In a spring-applied motor brake, this part carries two friction rings, 64 mm inside, 88 mm outside and 3 mm thick, one glued to each side, and passes their 10 Nm to a hub on the motor shaft. The hub is 12 mm long and has 12 straight teeth between 28 and 33 mm diameter, each 4.6 mm wide at the foot and 2.8 mm at the tip; the part must slide along it by itself as the brake opens by 0.3 to 0.6 mm and as the rings wear. It turns at about 1,360 r/min in dry lining dust, inside fixed springs that leave a free radius of 45 mm, and 5,000 are needed each year.

The shape is a flat disc with a toothed hole, the same all the way through its 5 mm thickness. That suits pressing and sintering: the punch and core rod form all 12 inner teeth at once, and nothing is left to cut. Sintered steel is strong enough, since 10 Nm at a mean tooth radius of 15.25 mm is 656 N, or 55 N a tooth. Over about 1.5 x 5 mm of flank that is 7 MPa.

The hole follows the hub's outline with 0.15 to 0.2 mm of play. The disc must float, or one friction ring would go on dragging after the brake has opened. The corners at the bottom of the tooth spaces are rounded by 0.7 mm, which spares both the press tool and the disc sharp notches.

The outside diameter is 88 mm. It backs the friction rings right to their edge, and still passes the fixed springs with 1 mm to spare.

CAD program (CadQuery, mm):

```python
"""Brake disc."""

import cadquery as cq

CARRIER_T = 5
DISC_R = 44
SPLINES = 12
SPLINE_R = (14, 16.5)
SPLINE_W = 4
SPLINE_PLAY = 0.15


def splined(play):
    root, tip, half = SPLINE_R[0] - 1, SPLINE_R[1] + play, SPLINE_W / 2 + play
    spline = (
        cq.Workplane("XY")
        .polyline([(root, -half - 0.6), (tip, 0.6 - half), (tip, half - 0.6), (root, half + 0.6)])
        .close()
        .extrude(CARRIER_T)
        .edges("|Z and >X")
        .fillet(0.7)
    )
    section = cq.Workplane("XY").circle(SPLINE_R[0] + play).extrude(CARRIER_T)
    for i in range(SPLINES):
        section = section.union(spline.rotate((0, 0, 0), (0, 0, 1), i * 360 / SPLINES))
    return section


result = cq.Workplane("XY").circle(DISC_R).extrude(CARRIER_T).cut(splined(SPLINE_PLAY))
```
